- Closes the lower end of a spring bore in an aluminium rail and carries the spring.
- Datum: the rail's lower end face. A carriage passes close by, so nothing may stand out beyond it.
- The bore is threaded M8 × 0.75 for 4.5 mm, then continues at 7.25 mm diameter.
- Spring: 6.5 mm outside, 0.7 mm wire. Its seat must lie 3 mm inside the datum face.
- Force: 8 to 19 N along the bore, changing with every stroke.
- It goes in last, from below, against the spring, and must come out again for service with a hand tool.
- Room air. Quantity: 500 a year.

The spring's seat lies 3 mm in and nothing may project, so the plug is a headless screw 3 mm long, set flush. The two and two-thirds turns of M8 × 0.75 between its chamfers are ample for 19 N, and the fine thread lets the fitter stop exactly at the face.

A spigot 4.8 mm across and 1.5 long enters the spring's 5.1 mm bore. It keeps the coil off the wall of the hole, and it guides the spring while the plug is being turned in against it. Around the spigot a flat shoulder takes the last coil.

A driver slot 1 mm wide and 1 deep runs right across the outer face and leaves 2 mm of solid plug behind it. Brass C360 turns and slots cleanly and will not gall in the aluminium thread. Chamfers of 0.5 mm start the thread. Removable thread locker keeps it from creeping.

The model, in CadQuery:

```python
"""Spring plug. Carries and centres the spring; screwed in flush with the rail's lower end. Origin on its slotted face; z points out of the bore, which is down once fitted"""

import cadquery as cq

EDGE = 0.2  # broken edges
SPIGOT_H = 1.5
PLUG_THREAD = 8
PLUG_L = 3
PLUG_CHAMFER = 0.5
PLUG_SPIGOT_D, PLUG_SLOT_W, PLUG_SLOT_H = 4.8, 1, 1

plug = (
    cq.Workplane("XY")
    .circle(PLUG_THREAD / 2)
    .extrude(-PLUG_L)
    .edges("%CIRCLE")
    .chamfer(PLUG_CHAMFER)
    .faces("<Z")
    .workplane()
    .circle(PLUG_SPIGOT_D / 2)
    .extrude(SPIGOT_H)
    .faces("<Z")
    .edges()
    .chamfer(EDGE)
    .faces(">Z")
    .workplane()
    .rect(2 * PLUG_THREAD, PLUG_SLOT_W)
    .cutBlind(-PLUG_SLOT_H)
)

result = plug
```
